Two thin plastic covers enclose the round base of a restaurant robot, and their rims face each other with a gap at mid-height. A ring is wanted that closes this gap, guides both rims and takes the rubs of chair and table legs.

Datum: robot's axis, and the height midway up the ring.

- Lower cover: rim 11 mm below, outer radius 230, wall 3.4. The ring stays on this cover for good.
- Upper cover: rim 13 mm above, outer radius 230, wall 2.8. It lifts off for repair.
- Rims scatter in height by up to 1.6 mm.
- A rear door breaks the ring. Its edges stand 111 mm to each side of the middle.
- Inside, the wheels reach out to radius 214. In front a camera begins 19 mm above the datum.
- Visible and coloured, wiped daily.
- 300 a year.

The section is the same all the way round, so I draw it as an extrusion. It is rolled soft into an open hoop, then aged and powder coated. 6063 suits both steps.

The middle of the section is a rail 5.5 thick and 21.8 high. Its face lies at radius 230, flush with the covers' rims, so a chair leg meets metal and finds no step to catch on.

Above and below, a tongue 1.6 thick and 7 high reaches behind each rim. Its outer face is at radius 226.1. That leaves 0.5 mm to the lower cover, where the ring is bonded, and 1.1 mm to the upper one, which must slide off. About 2 mm stays open under the upper rim and takes up its scatter.

With its tongues the ring reaches 17.9 mm up, just under the camera. It spans 300 degrees, so its ends stop about 4 mm short of the door. How it shares a square knock with the covers has to be tested.

The part in build123d (millimetres):

```python
"""Waist ring."""

from build123d import *

BASE_R = 230
RING_Z0, RING_Z1 = 146, 168
RING_BORE_R, RING_TONGUE, RING_TONGUE_T, RING_GLUE, RING_SPAN = 224.5, 7, 1.6, 0.1, 300  # it ends at the door


def ring_section():
    """Radius and height, about the ring's middle: a rubbing rail with a tongue behind each cover's rim."""
    half, tongue = (RING_Z1 - RING_Z0) / 2 - RING_GLUE, RING_BORE_R + RING_TONGUE_T
    upper = [(BASE_R, half), (tongue, half), (tongue, half + RING_TONGUE), (RING_BORE_R, half + RING_TONGUE)]
    return [(r, -z) for r, z in reversed(upper)] + upper


with BuildPart() as ring:
    with BuildSketch(Plane.XZ.rotated((0, 0, 270 - RING_SPAN / 2))):
        Polygon(*ring_section(), align=None)
    revolve(axis=Axis.Z, revolution_arc=RING_SPAN)

result = ring.part
```
